- Job: lifts a valve's stem by air, against a spring.
- Datum: the stem's shoulder under the piston, z = 0, valve shut.
- Stem: Ø9.95 journal to z = 6, then a taper and an M10 thread to z = 18.5. The nut is 16 mm across flats and 8.4 mm high, on a Ø20 × 2 washer. Air must not leak along the stem.
- Cylinder: Ø52 from z = 8.3 up, wider below. Floor at z = −2. The ceiling at z = 27 must stop the piston after 10 mm. The stem runs on, Ø8.4 or less above its thread, and out through a Ø11 hole in the ceiling, which also lets the air above the piston escape.
- Air enters by a 2 mm hole in the cylinder's side at z = 4.7.
- Screw tips, Ø4.2, may stand in from the ceiling, 12.7 mm off the axis.
- The stem's guide lets the piston wander by up to 0.2 mm.
- Load: 8 bar, 1,576 N. Bake 150 °C.
- 2,500 a year; keep it light.

The stem already guides this piston, so it needn't touch the cylinder. I make it Ø51.5, 0.25 mm clear all round, and let only its FKM ring rub. Plain 6061-T6 is then enough, turned from bar.

The ring must run in the full bore, above z = 8.3, so its groove starts at 10.4. The root is Ø47.75, which squeezes a 2.5 mm cord by 15%. Below z = 7 the piston narrows to a Ø38 hub, and the incoming air has a ring of free space to fill.

The top is at z = 17, which leaves the 10 mm of stroke. A Ø32 pocket sinks the nut 0.6 mm below that rim, so the rim meets the ceiling first, and the screw tips have room too.

The web under the washer is 6 mm thick: at the washer's edge, 1,576 / (π × 20 × 6) is about 4 MPa of shear. A Ø12.35 counterbore in it holds the stem's O-ring, and the washer closes it.

CAD program (CadQuery, mm):

```python
"""Piston. Its pocket takes the nut and clears the tips of the switch screws; the washer shuts the hub ring's gland."""

import cadquery as cq

M10 = 10
EDGE, BREAK = 0.5, 0.3  # chamfers
PISTON_PLAY = 0.5  # the stem holds the piston within 0.2 of the axis, so only its ring meets the bore
CYLINDER_D = 52
PISTON_H = 17
PISTON_HUB_D = 38
PISTON_HUB = 7
POCKET_D = 32
PISTON_WEB = 6
PISTON_GROOVE, HUB_GLAND_D, HUB_GLAND = (47.75, 10.4, 3.2), 12.35, 2.2


def half_section(*corners):
    """Sketch to revolve about Z, from (diameter, height) corners."""
    return cq.Workplane("XZ").polyline([(d / 2, z) for d, z in corners]).close()


def groove(outside, root, start, width):
    """Corners of an O-ring groove, from the bottom up."""
    return [(outside, start), (root, start), (root, start + width), (outside, start + width)]


def rims(piece, *corners):
    """The round edges at these (diameter, height) corners."""
    return piece.edges("%CIRCLE").filter(
        lambda e: any(abs(e.radius() - d / 2) + abs(e.Center().z - z) < 0.001 for d, z in corners)
    )


outside, floor = CYLINDER_D - PISTON_PLAY, PISTON_WEB - HUB_GLAND
piston = half_section(
    (M10, 0), (PISTON_HUB_D, 0), (PISTON_HUB_D, PISTON_HUB), (outside, PISTON_HUB),
    *groove(outside, *PISTON_GROOVE), (outside, PISTON_H), (POCKET_D, PISTON_H),
    (POCKET_D, PISTON_WEB), (HUB_GLAND_D, PISTON_WEB), (HUB_GLAND_D, floor), (M10, floor),
).revolve(360, (0, 0, 0), (0, 1, 0))
piston = rims(
    piston, (PISTON_HUB_D, 0), (outside, PISTON_HUB), (outside, PISTON_H), (POCKET_D, PISTON_H)
).chamfer(EDGE)
piston = rims(piston, (M10, 0), (HUB_GLAND_D, PISTON_WEB)).chamfer(BREAK)

result = piston
```
